We need the lens supplied in the left side of an aviator frame. It has no power, and an optician may later replace it.

The rim has a square groove, 0.8 mm wide and 0.4 mm deep, between lips 0.6 mm thick. Its mid-plane follows a sphere of 130 mm radius, which is your datum. The floor is a teardrop about 53.5 × 46.2 mm. The rim opens at a split and closes to a fixed size, and should then hold the lens without play.

A removable dark lens sits in front with its back on a 131.7 mm radius. It can rock 0.7 mm closer, and 0.5 mm must still remain. Two lenses may weigh at most 8 g. Temperature runs from −10 to +50 °C. Annual need: 60,000 left-hand lenses.

At 1.5 mm thick, an acrylic lens of this outline weighs about 3.5 g; glass would weigh over 7 g and break the limit for the pair. It is injection moulded and then edged, because the fit is finer than moulding holds.

The edge carries a flat-topped tongue, 0.74 mm wide, that bears on the groove's floor. It is 0.03 mm oversize all round, so the closed rim grips it. Acrylic shrinks more than steel, so that grip is gone below about 0 °C; the groove still holds the lens, but with slight play.

The tongue lies at the front face, which puts that face at a radius of 130.37 mm. The dark lens is then 1.33 mm away, or 0.63 mm when rocked. Centred in the groove, the lens would leave only 0.25 mm. Behind the tongue the edge steps in to clear the rear lip by 0.03 mm.

CAD program (CadQuery, mm):

```python
"""Left clear lens. The datum sphere's centre is at (29, 130, 0): x runs outward from the middle of the frame, y to the back, z up."""

import math

import cadquery as cq

BASE_R, POLE_X = 130, 29  # rims, lenses and clip lie on a base 4 sphere, which comes furthest forward before the pupil
RIM_X, RIM_FLAT = 62, 3  # outer side of the rim, and its straight at the lock
SPLIT_Z = -0.3
RIM_DEPTH, RIM_THICK = 2, 1
RIM_WALL = 0.6  # the lens groove is square instead of a vee
RIM_ARCS = [(13, 75), (72, 28), (14, 100), (49, 41)]  # (radius, sweep), over the top and down the nose
RIM_CLOSE = (106, 10)  # sweeps of the two arcs that close the loop
LENS_THICK, LENS_PLAY, LENS_TIGHT = 1.5, 0.03, 0.03  # play beside the lens's tongue, and how far it is oversize in the shut rim
BALL = cq.Vector(POLE_X, BASE_R, 0)


def run(start, heading, steps):
    """Straights (a length) and arcs (radius, sweep to the left), each tangent to the last, as start, middle and end points."""
    edges = []
    start = cq.Vector(*start)
    for step in steps:
        a = math.radians(heading)
        if isinstance(step, tuple):
            radius, sweep = step
            turns = [math.radians(heading + sweep * part) for part in (0, 0.5, 1)]
            edge = [start + cq.Vector(math.sin(t) - math.sin(a), math.cos(a) - math.cos(t)) * radius for t in turns]
            heading += sweep
        else:
            edge = [start + cq.Vector(math.cos(a), math.sin(a)) * (step * part) for part in (0, 0.5, 1)]
        edges.append(edge)
        start = edge[-1]
    return edges


def rim_arcs():
    """The arcs of the rim's outer face, from the top of its straight round to the bottom."""
    top = run((0, 0), 90, RIM_ARCS)
    low = run((0, 0), 90 + sum(sweep for _, sweep in RIM_ARCS), [(1, sweep) for sweep in RIM_CLOSE])
    a, b = (end - start for start, _, end in low)
    rest = cq.Vector(0, -RIM_FLAT) - top[-1][-1]
    return [*RIM_ARCS, *zip((rest.cross(b).z / a.cross(b).z, a.cross(rest).z / a.cross(b).z), RIM_CLOSE)]


def eye():
    """The teardrop in the flat, along the rim's outer face."""
    outline = cq.Workplane("XZ").moveTo(RIM_X, -RIM_FLAT / 2).lineTo(RIM_X, RIM_FLAT / 2)
    for _, middle, end in run((RIM_X, RIM_FLAT / 2), 90, rim_arcs()):
        outline = outline.threePointArc((middle.x, middle.y), (end.x, end.y))
    return outline.close()


def domed(flat):
    """A flat path laid on the base sphere, toward its far pole: arcs stay arcs, and tangent to each other."""
    far = BALL + cq.Vector(0, BASE_R, 0)
    rays = [[cq.Vector(point.x, 0, point.y) - far for point in edge] for edge in flat]
    return [cq.Edge.makeThreePointArc(*(far + ray * (2 * BASE_R / ray.Length) ** 2 for ray in arc)) for arc in rays]


def dome(outline, radius, thick):
    """An outline cut from a shell round the base curve's centre."""
    centre = cq.Workplane("XY", origin=BALL.toTuple())
    return (
        outline.extrude(BASE_R / 10, both=True)
        .intersect(centre.sphere(radius + thick))
        .cut(centre.sphere(radius))
    )


rim_edges = domed(run((RIM_X, SPLIT_Z), 90, [RIM_FLAT / 2 - SPLIT_Z, *rim_arcs(), RIM_FLAT / 2 + SPLIT_Z]))
rim_path = cq.Wire.assembleEdges(rim_edges)

# the section at the split: x outward, y to the back, z along the wire
point, ahead = rim_edges[0].startPoint(), rim_edges[0].tangentAt(0)
SPLIT = cq.Plane(origin=point, xDir=(BALL - point).cross(ahead), normal=ahead)

TONGUE = RIM_DEPTH / 2 - RIM_WALL - LENS_PLAY  # half its width
tip = LENS_TIGHT - RIM_WALL
shoulder = -RIM_THICK - LENS_PLAY

# a flat-topped tongue instead of a vee bevel, so that it bears on the floor of the square groove and not on its lips
edging = (
    cq.Workplane(SPLIT)
    .polyline([
        (tip, -RIM_DEPTH),
        (tip + 2 * RIM_THICK, -RIM_DEPTH),
        (tip + 2 * RIM_THICK, RIM_DEPTH),
        (shoulder, RIM_DEPTH),
        (shoulder, TONGUE),
        (tip, TONGUE),
    ])
    .close()
    .sweep(rim_path, transition="transformed")
)
lens = dome(eye(), BASE_R + TONGUE - LENS_THICK, LENS_THICK).cut(edging)

result = lens
```
